Three joints in each arm of a teleoperation master twist about a hollow shaft. This part holds the angle sensor's board over the shaft's end and guards the lead that is coiled round the shaft. Distances run along the axis from the shaft's flange.

- It screws to the bearing housing's end at 32, with two M2-size screws 19 to each side of the axis.
- The shaft is 15 across up to 45, then 9 up to 49.5, where a magnet ends it.
- The board's face must lie at 51.5. Its two 2 mm screws are at (±6.8, -6.8), and it also needs support at (±9.2, 2.5).
- The coil swells to a radius of 14.3 as the joint turns, and ends at 44.5. Its lead then goes on to the board.
- In one joint a metal web passes 18 from the axis, to one side of the line of the two screws and parallel to it.
- 1,200 a year.

Between the coil at 14.3 mm and the web at 18 mm there is room for one thin wall. I make a cup with an inside radius of about 15 mm and a 1 mm wall, so it reaches 16.2 mm at most. Its smooth inside gives the coil nothing to catch on.

The cup's floor starts at 45.5 mm, half a millimetre past the thick part of the shaft. An 11 mm hole lets the 9 mm nose through. On the floor stand four posts, 4.5 mm high: two take the board's screws and two only support it. They set the magnet's 2 mm gap. A curved slot near the floor's edge lets the lead out to the board.

Two ears at the mouth take the housing's screws. Every feature lies along the axis, so a plain two-part mould makes it in PC-ABS, and at 1,200 a year that mould is well used. Corners are rounded by 0.6 mm inside and 1.6 mm outside, which keeps the wall even.

CAD program (build123d, mm):

```python
"""Encoder holder."""

import math
from collections import defaultdict
from functools import cache
from build123d import *

CLEAR = {2: 2.2, 2.5: 2.8, 3: 3.4, 5: 5.5}
PILOT = {2: 1.6, 2.5: 2}  # for thread-forming screws
SEAT = 1.5
SENSE = 2  # magnet to board; the chip is 0.9 high
BOARD_HOLES = [(-6.8, -6.8), (6.8, -6.8)]
BOARD_RESTS = [(-9.2, 2.5), (9.2, 2.5)]
TWIST_LIP_END = 32
TWIST_TIP = 49.5
TWIST_NOSE_D = 9
TWIST_BOARD = TWIST_TIP + SENSE
HOLDER_R, HOLDER_FLOOR, HOLDER_EAR_R, HOLDER_SLOT_R = 15, 45.5, 19, 12.9
HERE = Location()
ADD, CUT, KEEP = Mode.ADD, Mode.SUBTRACT, Mode.INTERSECT
UP = (Align.CENTER, Align.CENTER, Align.MIN)


def polar(radius, degrees):
    return radius * math.cos(math.radians(degrees)), radius * math.sin(math.radians(degrees))


HOLDER_EARS = [(0, -HOLDER_EAR_R), (0, HOLDER_EAR_R)]


def rounds(d, z0, z1, spots=((0, 0),), mode=ADD, on=HERE, top=None):
    """Bosses or holes from z0 to z1 in a frame; with top, the diameter at z1."""
    with Locations(*[on * Pos(x, y, z0) for x, y in spots]):
        if top:
            Cone(d / 2, top / 2, z1 - z0, align=UP, mode=mode)
        else:
            Cylinder(d / 2, z1 - z0, align=UP, mode=mode)


def sector(inner, outer, middle, half):
    """Part of a ring: half an angle to each side of the middle."""
    with BuildSketch() as ring:
        Circle(outer)
        Circle(inner, mode=CUT)
        Polygon((0, 0), *[polar(2 * outer, middle + half * k / 2) for k in range(-2, 3)], align=None, mode=KEEP)
    return ring.sketch


def inside_corners(part):
    """The sharp edges at which two faces of a part form a hollow corner."""
    faces = defaultdict(list)
    for face in part.faces():
        for edge in face.edges():
            faces[edge].append((face.normal_at(edge @ 0.5), edge % 0.5))
    return ShapeList(edge for edge, sides in faces.items() if len(sides) == 2 and sides[0][0].cross(sides[1][0]).dot(sides[0][1]) < -0.3)


ROOT_ROUND = 0.4
CUP_WALL, CUP_ROUND = 1, 0.6  # the encoder holder


@cache
def make_encoder_holder():
    """A cup over the harness's coil that carries a twist joint's board, in the joint's frame.."""
    floor = HOLDER_FLOOR + SEAT
    with BuildPart() as holder:
        rounds(2 * (HOLDER_R + CUP_WALL) + 0.4, TWIST_LIP_END, floor, top=2 * (HOLDER_R + CUP_WALL) - 0.1)
        fillet(holder.edges().group_by(Axis.Z)[-1], CUP_ROUND + CUP_WALL)
        with BuildSketch(Plane.XY.offset(TWIST_LIP_END)):
            RectangleRounded(6, 2 * HOLDER_EAR_R + 6, 2)
        extrude(amount=SEAT)
        fillet(inside_corners(holder.part).group_by(Axis.Z)[-1], CUP_ROUND)
        rounds(2 * HOLDER_R + 0.4, TWIST_LIP_END, HOLDER_FLOOR, mode=CUT, top=2 * HOLDER_R - 0.1)
        fillet(inside_corners(holder.part).group_by(Axis.Z)[-1], CUP_ROUND)
        rounds(4.4, floor, TWIST_BOARD, BOARD_HOLES, top=4.2)
        rounds(2.4, floor, TWIST_BOARD, BOARD_RESTS, top=2.2)
        fillet(inside_corners(holder.part).group_by(Axis.Z)[-1], ROOT_ROUND)
        rounds(TWIST_NOSE_D + 2, HOLDER_FLOOR, floor, mode=CUT)
        with BuildSketch(Plane.XY.offset(floor)) as slot:  # for the harness
            add(sector(HOLDER_SLOT_R - 1.7, HOLDER_SLOT_R + 1.7, 0, 28))
            fillet(slot.vertices(), CUP_ROUND)
        extrude(amount=-SEAT - CUP_ROUND, mode=CUT)
        rounds(PILOT[2], HOLDER_FLOOR, TWIST_BOARD, BOARD_HOLES, CUT)
        rounds(CLEAR[2], TWIST_LIP_END, floor, HOLDER_EARS, CUT)
    return holder.part


result = make_encoder_holder()
```
